- Side guide for a three-pole fuse holder that is clipped to a DIN rail behind a cabinet's rear panel. The clip doesn't stop the holder from sliding along the rail; one guide at each end must.
- Datum: the holder's side face and the panel's inner face.
- The holder's flat side starts 1.5 mm in from the panel and runs 50 mm deep; it is 126 mm high.
- The panel's window begins 1.25 mm outside the holder's side. Its sheet edge must not bear on the moulded case.
- The panel has a 4.5 mm hole for an M4 screw, put in from outside, 9 mm from the holder's side and level with its middle.
- A bracket wall stands 19.2 mm from the holder's side.
- Load: up to 40 N sideways, if the fuse carrier is pulled askew.
- Indoors; 1200 a year, left and right alike.

The guide has to turn a fixing on the panel into a stop beside the holder, so it is a small angle. It is laser-cut from 1.5 mm galvanised sheet, bent once and tumbled.

One leg runs 25 mm in along the holder's side. It bears on a broad face and holds the case 1.25 mm off the window's edge. The other leg lies on the panel and is 16 mm long, 3 mm short of the bracket wall.

The screw comes from outside, where nobody can hold a nut behind the panel. A clinch nut in a 5.4 mm hole solves that, and its body stays 2 mm clear of the bend.

40 N at the middle of the contact, 12.5 mm from the panel leg, gives 500 Nmm. Beside the hole 14.6 mm of the 20 mm width is left, so the stress is about 90 MPa.

The hole is at mid-height; turned upside down, the part fits the other end.

The part in OpenSCAD (millimetres):

```openscad
// Cheek. Angle beside a window, which keeps the device from sliding along its rail.

$fn = 96;

FRAME_T = 1.5;
CLINCH_HOLE = 5.4;  // hole for an M4 self-clinching nut
CHEEK_SCREW = 9;
CHEEK_FOOT = 16;
CHEEK_LEG = 25;
CHEEK_H = 20;

eps = 0.01;

function arc(middle, r, from, to, steps = $fn / 4) =
    [for (i = [0 : steps])
        let (a = from + (to - from) * i / steps)
        middle + r * [cos(a), sin(a)]];

// The section of a folded sheet: its outer faces run along y = 0 and x = 0.
module bent(foot, leg, t) {
    middle = [2 * t, -2 * t];
    polygon(concat(
        [[foot, 0]],
        arc(middle, 2 * t, 90, 180),
        [[0, -leg], [t, -leg]],
        arc(middle, t, 180, 90),
        [[foot, -t]]
    ));
}

module hole(d, depth = 8) {
    translate([0, 0, -depth])
        cylinder(d = d, h = depth + eps);
}

difference() {
    linear_extrude(CHEEK_H, center = true)
        bent(CHEEK_FOOT, CHEEK_LEG, FRAME_T);
    translate([CHEEK_SCREW, 0, 0])
        rotate([-90, 0, 0])
            hole(CLINCH_HOLE);
}
```
